A reducer stands out of the side of a robot's wrist, and this part closes its open back and keeps its grease in. Measured outward from the wrist's side face, which is 200 mm across, the reducer's flange is 180 mm across from 0 to 14 mm, and its ground body is 143.96 mm across and ends at 30 mm. The flange has three M4 threads, evenly spaced on a 168 mm circle; its own screws lie sunk on a 164 mm circle. Old grease must leave through an M10 x 1 plug in the middle. The cover carries no drive load but gets knocked, in dust and oil mist, and 400 are made a year.

A round cap with one stepped inside suits the lathe. Aluminium 6061-T6 keeps weight off the end of the arm, and the cap is hollowed from a slice of bar.

The outside is 200 mm, flush with the wrist's side. The rim fits round the flange with 0.1 mm to spare, which centres the cap. It stops 0.5 mm short of the wrist's face, so the cap clamps on the flange and nowhere else.

Grease is held further in: a groove 148.6 mm across takes a 3 mm O-ring, squeezed about 23% on the reducer's body. The ring lies inside all the screws, so no screw hole can leak.

The roof is 6 mm thick and starts at 34 mm, 4 mm clear of the reducer. It carries the M10 x 1 thread. The three M4 heads are sunk below the step, out of the way of knocks.

CAD program (build123d, mm):

```python
"""Wrist cover."""

import math
from typing import NamedTuple
from build123d import *

PITCH = {3: 0.5, 4: 0.7, 5: 0.8, 6: 1, 8: 1.25, 10: 1.5, 12: 1.75, 16: 2, 20: 2.5, 24: 3}  # ISO 261, coarse
CLEAR = {3: 3.4, 4: 4.5, 5: 5.5, 6: 6.6, 8: 9, 10: 11, 12: 13.5, 16: 17.5}  # ISO 273, medium
SINK = {4: 8, 5: 10, 6: 11, 8: 15, 10: 18, 12: 20, 16: 26}  # counterbores
DRILL_POINT = 140
LEAD = 0.5  # lead-in chamfer of seats, spigots and shaft ends
DOWEL_PLAY, SLOT_SPARE = 0.1, 2  # the hole or slot that slips over a dowel is this much wider than it, and the slot this much longer
CORD_GROOVE = (4, 2.3)
X, Y, Z = Vector(1, 0, 0), Vector(0, 1, 0), Vector(0, 0, 1)
FLIP = Rot(180, 0, 0)


def at(x, y, z, normal=Z, across=None):
    """A place on a face: its z is the face's normal."""
    return Plane((x, y, z), x_dir=across or (Y if abs(normal.X) > 0.9 else X), z_dir=normal).location


def polar(radius, angle):
    return radius * math.cos(math.radians(angle)), radius * math.sin(math.radians(angle))


def spaced(count, start=0.0, skip=()):
    return tuple(start + 360 * k / count for k in range(count) if k not in skip)


def spots(place, points):
    return [place * Pos(*point) for point in points]


def ring(place, circle, angles):
    return spots(place, [polar(circle / 2, angle) for angle in angles])


class Holes(NamedTuple):
    """Like holes, each from its place down. kind: drill, flat (a counterbore), ream or tap."""

    places: list
    d: float
    depth: float
    kind: str = "drill"
    pitch: float = 0
    beyond: float = 0  # a tapped hole's pilot runs on this far
    point: int = DRILL_POINT


class Slot(NamedTuple):
    """A milled slot with round ends, from its place down and along the place's x."""

    place: Location
    width: float
    length: float
    depth: float


def thread(places, size, depth, pitch=0, beyond=0):
    pitch = pitch or PITCH[size]
    return Holes(places, size, depth, "tap", pitch, beyond or 2 * pitch)


class Screws(NamedTuple):
    """A set of ISO 4762 screws. Each place lies under a head; grip is what they clamp."""

    places: list
    size: int
    length: int
    grip: float

    def moved(self, to):
        return self._replace(places=[to * place for place in self.places])

    def clear(self, above=0.0):
        return Holes([p * Pos(Z=above) for p in self.places], CLEAR[self.size], above + self.grip + 1)

    def sunk(self, depth):
        return Holes([p * Pos(Z=depth) for p in self.places], SINK[self.size], depth, "flat")

    def tapped(self):
        return thread([p * Pos(Z=-self.grip) for p in self.places], self.size, self.length - self.grip + 2 * PITCH[self.size])


class Dowels(NamedTuple):
    """ISO 8734 pins, half in each of two pieces. Each place lies on the joint's face."""

    places: list
    d: int
    length: int

    def moved(self, to):
        return self._replace(places=[to * place for place in self.places])

    def reamed(self, side=Location()):
        return Holes([p * side for p in self.places], self.d, self.length / 2 + 1, "ream")

    def slipped(self, side=Location()):
        """The reamed holes of a piece that slips over the pins."""
        return self.reamed(side)._replace(d=self.d + DOWEL_PLAY)

    def one(self, n):
        return self._replace(places=[self.places[n]])

    def slot(self, register, play=DOWEL_PLAY):
        """In place of a single pin's hole: it points at the register, so that the pin only clocks the piece."""
        face = Plane(self.places[0])
        return Slot(at(*face.origin, face.z_dir, register.position - face.origin), self.d + play, self.d + SLOT_SPARE, self.reamed().depth)


class Reducer(NamedTuple):
    """A two-stage cycloidal reducer. Its carrier's face is z = 0."""

    kind: str
    ratio: int
    rated: int  # N m
    grams: tuple  # case, carrier, sun shaft, and each main bearing, disc and crank
    carrier: int
    pilot: int
    core: int
    body: int
    flange: int
    length: int
    flange_at: tuple
    case_holes: tuple  # circle, screw, angles
    carrier_holes: tuple
    dowel: tuple  # radius, angle, diameter
    through: bool = False  # the carrier's screws pass through it from behind
    play: float = 0  # its case's bore is this much over size

    @property
    def name(self):
        return f"{self.kind} reducer {self.ratio}:1, {self.rated} N m"

    @property
    def seat(self):
        return self.body + self.play

    def level(self, share):
        return round(share * self.length)

    def case_screws(self, length, behind=False, sunk=0):
        (circle, size, angles), (front, back) = self.case_holes, self.flange_at
        places = ring(Pos(Z=back - sunk if behind else front + sunk), circle, angles)
        return Screws([p if behind else p * FLIP for p in places], size, length, back - front - sunk)

    def carrier_screws(self, length, grip=0):
        circle, size, angles = self.carrier_holes
        if self.through:
            return Screws(ring(Pos(Z=self.level(0.86)), circle, angles), size, length, self.level(0.86))
        return Screws([p * FLIP for p in ring(Pos(Z=-grip), circle, angles)], size, length, grip)

    def dowels(self, place=Location()):
        radius, angle, d = self.dowel
        return Dowels(ring(place, 2 * radius, [angle]), d, 2 * d)


WRIST_BOLTS = tuple(post + side for post in spaced(3) for side in (-21, 0, 21))
B_REDUCER = Reducer("cycloidal", 79, 930, (2100, 2500, 450, 110, 380, 110), 130, 66, 44, 144, 180, 54, (24, 38), (164, 6, spaced(24, 7.5)), (92, 10, WRIST_BOLTS), (46, 60, 6), True)
PORT_THREAD, PORT_PITCH = 10, 1  # grease nipples and plugs
CHEEK_RADIUS = 100
DOME_LAND = B_REDUCER.flange_at[1] - B_REDUCER.flange_at[0]
DOME_OUTSIDE = [(CHEEK_RADIUS, 0.5), (CHEEK_RADIUS, 25, 7), (81, 27, 3), (78, 40, 6), (0, 40)]
DOME_BORE, DOME_GROOVE = B_REDUCER.body + 0.3, (B_REDUCER.body + 2 * CORD_GROOVE[1], 19, 19 + CORD_GROOVE[0])  # an O-ring seals on the reducer, inside all screws
DOME_INSIDE = [(B_REDUCER.flange / 2 + 0.1, 0.5), (B_REDUCER.flange / 2 + 0.1, DOME_LAND), (DOME_BORE / 2 + LEAD, DOME_LAND), (DOME_BORE / 2, DOME_LAND + LEAD), (DOME_BORE / 2, 34), (0, 34)]
DOME_SCREWS = Screws(ring(Pos(Z=21), 168, spaced(3)), 4, 12, 21 - DOME_LAND)
DOME_PORT = Pos(Z=DOME_OUTSIDE[-1][1])
DOME_HOLES = [DOME_SCREWS.sunk(19), DOME_SCREWS.clear(), thread([DOME_PORT], PORT_THREAD, 9, PORT_PITCH)]
CUT = Mode.SUBTRACT
STANDING = (Align.CENTER, Align.CENTER, Align.MIN)


def rounded(before, corner, after):
    """Start, middle and end of the arc that rounds a corner (u, v, radius)."""
    here = Vector(corner[:2])
    back, on = ((Vector(p[:2]) - here).normalized() for p in (before, after))
    half = math.radians(back.get_angle(on)) / 2
    leg = corner[2] / math.tan(half)
    return here + back * leg, here + (back + on).normalized() * (corner[2] / math.sin(half) - corner[2]), here + on * leg


def outline(points):
    """A flat face through (u, v) or (u, v, corner radius)."""
    turning = sum(a[0] * b[1] - a[1] * b[0] for a, b in zip(points, [*points[1:], points[0]]))
    points = points if turning > 0 else points[::-1]
    bends = [rounded(points[k - 1], p, points[(k + 1) % len(points)]) if len(p) > 2 else (Vector(p),) for k, p in enumerate(points)]
    rim = []
    for bend, following in zip(bends, [*bends[1:], bends[0]]):
        if len(bend) > 1:
            rim.append(Edge.make_three_point_arc(*bend))
        if (following[0] - bend[-1]).length > 1e-4:
            rim.append(Edge.make_line(bend[-1], following[0]))
    return Face(Wire(rim))


def turned(profile, place=Location(), mode=Mode.ADD):
    """Revolves a half section of (radius, z) about the place's z."""
    revolve(place * (Plane.XZ * outline(profile)), Axis(place.position, Plane(place).z_dir), mode=mode)


def rod(d, z0, z1, place=Location(), mode=Mode.ADD):
    with Locations(place * Pos(Z=min(z0, z1))):
        Cylinder(d / 2, abs(z1 - z0), align=STANDING, mode=mode)


def hole_profile(holes):
    """Half section of one hole; a thread is plain, at its major diameter."""
    r, cone = holes.d / 2, 1 / math.tan(math.radians(holes.point / 2))
    pilot, deep = {"tap": (tap_drill(holes) / 2, holes.depth + holes.beyond), "ream": (r - 0.1, holes.depth + 1)}.get(holes.kind, (r, holes.depth))
    steps = [(r, -holes.depth)] + ([(pilot, -holes.depth), (pilot, -deep)] if pilot < r else [])
    return [(0, 0), (r, 0), *steps, (0, -deep - (0 if holes.kind == "flat" else pilot * cone))]


def tap_drill(holes):
    return math.floor((holes.d - holes.pitch) * 10 + 0.5) / 10


def cutter(profile):
    return Solid.revolve(Plane.XZ * outline(profile), 360, Axis.Z)


def drill(*sets):
    tools = [cutter(hole_profile(holes)) for holes in sets]
    add([place * tool for tool, holes in zip(tools, sets) for place in holes.places], mode=CUT)


with BuildPart() as dome:
    turned(DOME_OUTSIDE + DOME_INSIDE[::-1])
    rod(*DOME_GROOVE, mode=CUT)
    drill(*DOME_HOLES)

result = dome.part
```
